Rear chain beam of a timber feeder, 40 a year. x runs from the idler's axis to the exit, y from the chain's centre line (minus is toward the wood), z from the top face.

Below, at z −50: pads 70 x 100 at x 301.5, 1,976.5, 3,701.5, 5,376.5.

M8 on top, y 0 unless given:
- tensioner x 82, y ±20; it pushes on a plate at x −38
- jacks x 816.5, 2,596.5, 4,376.5, each ±82
- stands x 165, 1,500, 1,945, 3,280, 3,725, 5,060, y −6
- brake x 5,137, 5,221, 5,478.1, 5,513.1

M6 on top:
- strips about x 871.5, 2,850.5, 4,829.5: ±300, ±900, y −58
- guides about x 1,041.5, 2,856.5, 4,671.5: 0, ±430, ±860, y ±36
- drive guard x 5,754.5, y ±25

Below x 5,651.5: drive, 30 mm shaft upward.

Wood presses sideways with 284 N/m and puts 7 kg/m on the beam. Guides stay straight within 0.5 mm. Machine limit: 1,500 kg.

The beam must stay straight over 1,725 mm between pads without eating up the mass limit. I use 150 x 50 x 8 mm box tube in S235, 5,802 mm long. It weighs about 130 kg; a solid bar of that size would weigh 342 kg.

Laid flat, it is stiffest where the wood pushes. Its second moment that way is about 6.7 million mm⁴, so 284 N/m bends it by 0.02 mm. Under its own weight and the wood it sags about 0.15 mm.

The width also suits the strips' screws. At 58 mm from the middle they still enter flat wall, inside the side wall at 67 mm. The 8 mm wall gives M6 eight turns and M8 six, so nothing has to be held inside the tube.

Pads, end plate and the drive's mount are welded on, which bends the tube. Stress relief alone leaves that bend in, so the tube is first pressed straight within 0.3 mm between pads; with the sag that makes 0.45 mm. It is then stress-relieved, checked again, and drilled and tapped on the portal mill. A 32 mm hole through both walls clears the drive shaft.

CAD program (CadQuery, mm):

```python
"""Fixed beam. Here x = 264 is the idler's axis and x falls toward the exit; z = 0 is at mid-height, so the top face is z = 25."""

from math import cos, radians, sin
import cadquery as cq


def spread(first, last, count):
    """Evenly spaced places, both ends included."""
    return [first + (last - first) * i / (count - 1) for i in range(count)]


FENCE_Y = 405
EXIT_X = -5560
PITCH = 15.875
SPAN_LINKS = 356
CHAIN_SPAN = SPAN_LINKS * PITCH
REACH = 81
IDLER_X = 264
DRIVE_X = IDLER_X - CHAIN_SPAN
REAR_Y = FENCE_Y + REACH
STRIP_L = 1979
STRIP_ROW = 58
STRIP_SCREWS = (-900, -300, 300, 900)
STRIP_X = [EXIT_X + 5 + STRIP_L * (i + 0.5) for i in range(3)]
BEAM_W, BEAM_H, BEAM_T, BEAM_ENDS = 150, 50, 8, (-5500, 302)
GUIDE_L = 1815
GUIDE_ROW = 36
GUIDE_SCREWS = spread(-860, 860, 5)
GUIDE_X = [130 - GUIDE_L * (i + 0.5) for i in range(3)]
TENSION_BOLTS = [(-82, -20), (-82, 20)]
NIP_SCREWS = [(-103, -25), (-103, 25)]
ARM_PITCH = 445
ARM_X = [115 - ARM_PITCH * i for i in range(12)]
BAR_X = [ARM_X[i] - 1.5 * ARM_PITCH for i in (0, 4, 8)]
JACK_BASE_SCREWS = (-82, 82)
CLAMP_Y = 97
CLAMP_AT = (-16, -10)
STAND_T = 5
STAND_SCREW = 27
BRAKE_X = -4985
BRAKE_Z = 1020
CRANK_L = 94
BRAKE_SWING = 31
CRANK_PIN = (BRAKE_X - CRANK_L * sin(radians(BRAKE_SWING / 2)), REAR_Y, BRAKE_Z - CRANK_L * cos(radians(BRAKE_SWING / 2)))
CYLINDER_PINS = 284
ANCHOR_PIN = (CRANK_PIN[0] - CYLINDER_PINS, REAR_Y, CRANK_PIN[2])
ANCHOR_SCREWS = (45, 80)
COLUMN_X = 70
COLUMN_SCREWS = (-42, 42)


def rounded_bar(start, end, w, h, r):
    return (
        cq.Workplane("YZ", origin=(start, 0, 0))
        .rect(w, h)
        .extrude(end - start)
        .edges("|X")
        .fillet(r)
    )


def box_tube(start, end, w, h, wall):
    outside = rounded_bar(start, end, w, h, 1.5 * wall)
    inside = rounded_bar(start, end, w - 2 * wall, h - 2 * wall, 0.5 * wall)
    return outside.cut(inside)


def beam(side, guides, fittings):
    """Box tube, its middle on the x axis; side is the way of the wood, guides are the M6 holes on that side, fittings the M8 holes on top."""
    return (
        box_tube(*BEAM_ENDS, BEAM_W, BEAM_H, BEAM_T)
        .faces(">Z")
        .workplane(origin=(0, 0, 0))
        .pushPoints([(DRIVE_X, 0)])
        .hole(32, BEAM_H)
        .pushPoints([(DRIVE_X + x, y) for x, y in NIP_SCREWS])
        .hole(6, BEAM_T)
        .pushPoints([(x + dx, side * STRIP_ROW) for x in STRIP_X for dx in STRIP_SCREWS])
        .hole(6, BEAM_T)
        .pushPoints([(x + dx, -side * GUIDE_ROW) for x in GUIDE_X for dx in GUIDE_SCREWS] + [(x, side * y) for x, y in guides])
        .hole(6, BEAM_T)
        .pushPoints([(IDLER_X + x, y) for x, y in TENSION_BOLTS] + fittings)
        .hole(8, BEAM_T)
    )


jacks = [x + dx for x in BAR_X for dx in JACK_BASE_SCREWS]
brake = [BRAKE_X + COLUMN_X + dx for dx in COLUMN_SCREWS] + [ANCHOR_PIN[0] + dx for dx in ANCHOR_SCREWS]
stands = [(x + CLAMP_AT[0], CLAMP_Y + STAND_T - STAND_SCREW - REACH) for x in ARM_X[::4] + ARM_X[3::4]]

result = beam(-1, [(x + dx, GUIDE_ROW) for x in GUIDE_X for dx in GUIDE_SCREWS], [(x, 0) for x in jacks + brake] + stands)
```
